This is the upper half of a hollow carrying handle on a pool robot; it meets a lower half in a flat joint that contains the grip's axis and both feet. Measured from the axis of the robot's arched shell (outside radius 197 mm) and from the handle's middle, the grip lies 264 mm out, M5 bolts come through the shell at ±117 mm into ISO 7040 lock nuts, 8 mm across flats and up to 6.8 mm high, that bear 200 mm out, and four 3.5 × 16 mm screws come from the lower half at (±69, 264) and (±133, 211), their heads 4.5 mm below the joint, through sockets 7.7 mm wide and 1.5 mm deep. A wet hand lifts 250 N at mid-grip, up to 40° out of the joint plane, shared by both halves; rigid foam fills much of the inside, water must get in and out, and 12,000 a year work in sun and chlorinated water.

Sun and volume point to injection-moulded ASA, parted at the joint so that the hollow half needs no slides. The grip is 33 mm across with 3 mm walls and leaves 50 mm for fingers above the shell. It swells to 59 mm at the elbows, which makes room for foam and gives broad feet.

I take the feet as 266 mm apart and the halves as unjoined between screws. The 250 N then gives about 6.5 MPa in the joint plane and 17 MPa across it, so 23 MPa at the seam's edge. ASA yields at about 45.

Four bosses reach 1.5 mm past the joint into the lower half's sockets and locate it before the screws bite. Each foot has half a nut pocket, cored on both sides of a web that stops the nut. The pocket is 7.2 mm high along the bolt, and its draft takes 0.1 mm at the bottom, which leaves 0.3 mm over the highest nuts. At 6.6 mm it would be 0.2 mm too low for them even at its mouth, and such a nut would keep the halves from closing. I ask the lower half's designer for the same 7.2 mm. A thin lip backs the seam, with gaps at the grip and feet for air and water.

CAD program (CadQuery, mm):

```python
"""Handle top."""

import math
import cadquery as cq

DRAFT, FINE_DRAFT = 1, 0.6  # degrees
CORNER_R = 1.5
ROOT_R = 1
PILOT = {2.9: 2.4, 3.5: 2.95, 4.2: 3.5}  # mouths of the cored holes for tapping screws
CLEAR = {2.9: 3.3, 3: 3.4, 3.5: 4, 4: 4.4, 4.2: 4.7, 5: 5.5}
ARCH_R = 197
SHELL_X = 175
HANDLE_REACH = 264
HANDLE_X = 133
HANDLE_BEND = 50
ELBOW_R, GRIP_R, GRIP_X, ELBOW_X = 29.5, 16.5, 51, 62
HANDLE_WALL, HANDLE_SEAM = 3, 0.3
HANDLE_SCREWS = [(69, HANDLE_REACH), (HANDLE_X, 211)]
HANDLE_BOLT_X, HANDLE_FLOOR = 117, 200
HANDLE_VENT = 24


def lean(depth, angle=DRAFT):
    """How far a drafted face leans over that depth."""
    return abs(depth) * math.tan(math.radians(angle))


def polar(radius, angle):
    return radius * math.cos(math.radians(angle)), radius * math.sin(math.radians(angle))


def pairs(points):
    """The points with their mirror images in x."""
    return [(side * x, y) for x, y in points for side in ((1, -1) if x else (1,))]


def pegs(places, d, root, tip):
    """Bosses or cored holes along z: d across at the tip, wider by the draft at the root."""
    ends = [(tip, d / 2), (root, d / 2 + lean(tip - root, FINE_DRAFT))]
    (low, low_r), (high, high_r) = sorted(ends)
    cone = cq.Solid.makeCone(low_r, high_r, high - low, cq.Vector(0, 0, low))
    return cq.Workplane("XY").pushPoints(places).eachpoint(lambda at: cone.moved(at))


def pilots(places, screw, mouth, end):
    """Cored holes in which tapping screws form their thread."""
    return pegs(places, PILOT[screw] - 2 * lean(end - mouth, FINE_DRAFT), mouth, end)


def oblong(width, height, radius=0):
    sketch = cq.Sketch().rect(width, height)
    return sketch.vertices().fillet(radius).reset() if radius else sketch


def rise(sketch, at, root, tip, draft=FINE_DRAFT):
    """Extrudes a flat sketch up from root to tip; it narrows by the draft."""
    return cq.Workplane("XY", origin=(*at, root)).placeSketch(sketch).extrude(tip - root, taper=draft)


HANDLE_BOLTS = pairs([(HANDLE_BOLT_X, 0)])
BEND_AT = (HANDLE_X - HANDLE_BEND, HANDLE_REACH - HANDLE_BEND)


def arch_drum():
    plane = cq.Plane((0, 0, 0), (0, -1, 0), (1, 0, 0))
    return cq.Workplane(plane).circle(ARCH_R).extrude(SHELL_X, both=True)


def handle_skin(inset=0):
    """The half of a handle above its seam."""
    r, step = ELBOW_R - inset, 0.45 * inset
    grip_corner, elbow_corner = (GRIP_X + step, GRIP_R - inset), (ELBOW_X + step, r)
    outline = (
        cq.Sketch()
        .polygon([(0, 0), (0, GRIP_R - inset), grip_corner, elbow_corner, (BEND_AT[0], r), (BEND_AT[0], 0), (0, 0)])
        .vertices(cq.selectors.NearestToPointSelector((*grip_corner, 0)))
        .fillet(CORNER_R + inset)
        .reset()
    )
    if inset:
        outline = (
            outline.vertices(cq.selectors.NearestToPointSelector((*elbow_corner, 0)))
            .fillet(CORNER_R + HANDLE_WALL - inset)
            .reset()
        )
    skin = (
        cq.Workplane("XY", origin=(0, HANDLE_REACH, 0))
        .placeSketch(outline)
        .revolve(180, (0, 0, 0), (1, 0, 0))
    )
    bend = cq.Solid.revolve(skin.faces(">X").val(), 90, cq.Vector(*BEND_AT, 0), cq.Vector(*BEND_AT, -1))
    skin = skin.union(cq.Workplane(obj=bend))
    leg = cq.Solid.extrudeLinear(skin.faces("<Y").val(), cq.Vector(0, ARCH_R - 6 - BEND_AT[1], 0))
    return skin.union(cq.Workplane(obj=leg)).mirror("YZ", union=True)


NUT_POCKET, NUT_DEEP, TRAP_WALL = (8.2, 7.2), 4.8, 2  # for an M5 lock nut, up to 6.8 high


def handle_room():
    """The inside of a half, down to the floors of its feet, less the blocks of the nut traps."""
    across, high = NUT_POCKET
    floor = cq.Face.makePlane(
        3 * SHELL_X, 3 * SHELL_X, cq.Vector(0, HANDLE_FLOOR, 0), cq.Vector(0, *polar(1, -DRAFT))
    )
    room = handle_skin(HANDLE_WALL).split(floor).solids(">Y")
    width, height = across + 2 * TRAP_WALL + 0.2, 2 * (high + TRAP_WALL + 0.2)
    slope = lean(ELBOW_R, FINE_DRAFT)
    for x, _ in HANDLE_BOLTS:
        block = (
            cq.Workplane("XY", origin=(x, HANDLE_FLOOR, ELBOW_R))
            .placeSketch(
                oblong(width, height, 3),
                oblong(width - 2 * slope, height - 2 * slope, 3 - slope).moved(cq.Location((0, 0, -ELBOW_R))),
            )
            .loft()
        )
        room = room.cut(block)

    def at_foot(edge):
        middle = edge.positionAt(0.5)
        return middle.z > 1 and middle.y < HANDLE_FLOOR + high + TRAP_WALL + 1

    return room.edges().filter(at_foot).fillet(ROOT_R)


def handle_half(boss_d, boss_end):
    """Wall, feet, nut traps and screw bosses."""
    across, high = NUT_POCKET
    half = (
        handle_skin()
        .cut(cq.Workplane("XY", origin=(0, 250, 0)).box(400, 200, 2 * HANDLE_SEAM))
        .union(handle_skin(HANDLE_WALL / 2))  # lip behind the seam
        .cut(arch_drum())
        .cut(handle_room())
    )
    for x, _ in HANDLE_BOLTS:  # the nut's pocket, cored out on both sides of the web that stops it
        half = half.cut(rise(oblong(across, high), (x, HANDLE_FLOOR + high / 2), 0, NUT_DEEP))
        for side, deep in ((-1, 18.5), (1, 22.5)):
            at = (x + math.copysign(2.5, x) * side, HANDLE_FLOOR + high / 2)
            pocket = rise(oblong(2.8, high - 0.4, 1.2), at, NUT_DEEP, deep)
            half = half.cut(pocket.faces(">Z").edges().fillet(0.8))
    half = half.cut(
        cq.Workplane("XZ", origin=(0, ARCH_R - 2, 0))
        .pushPoints(HANDLE_BOLTS)
        .circle(CLEAR[5] / 2)
        .extrude(-(HANDLE_FLOOR + 10.5 - (ARCH_R - 2)))
    )
    for at in pairs([(0, HANDLE_REACH + GRIP_R), (HANDLE_X + ELBOW_R, HANDLE_FLOOR + HANDLE_VENT / 2)]):  # gaps in the lip let air out and water in
        half = half.cut(rise(oblong(HANDLE_VENT, HANDLE_VENT), at, 0, HANDLE_SEAM, draft=0))
    half = half.union(pegs(pairs(HANDLE_SCREWS), boss_d, ELBOW_R - 1.5, boss_end))
    # the roots of the bosses, at the top of the inner wall
    return (
        half.edges()
        .filter(lambda edge: edge.BoundingBox().zmin > ELBOW_R - HANDLE_WALL - 0.5)
        .fillet(ROOT_R)
    )


top = handle_half(7.4, -1.5).cut(pilots(pairs(HANDLE_SCREWS), 3.5, -1.5, ELBOW_R - HANDLE_WALL))

result = top
```
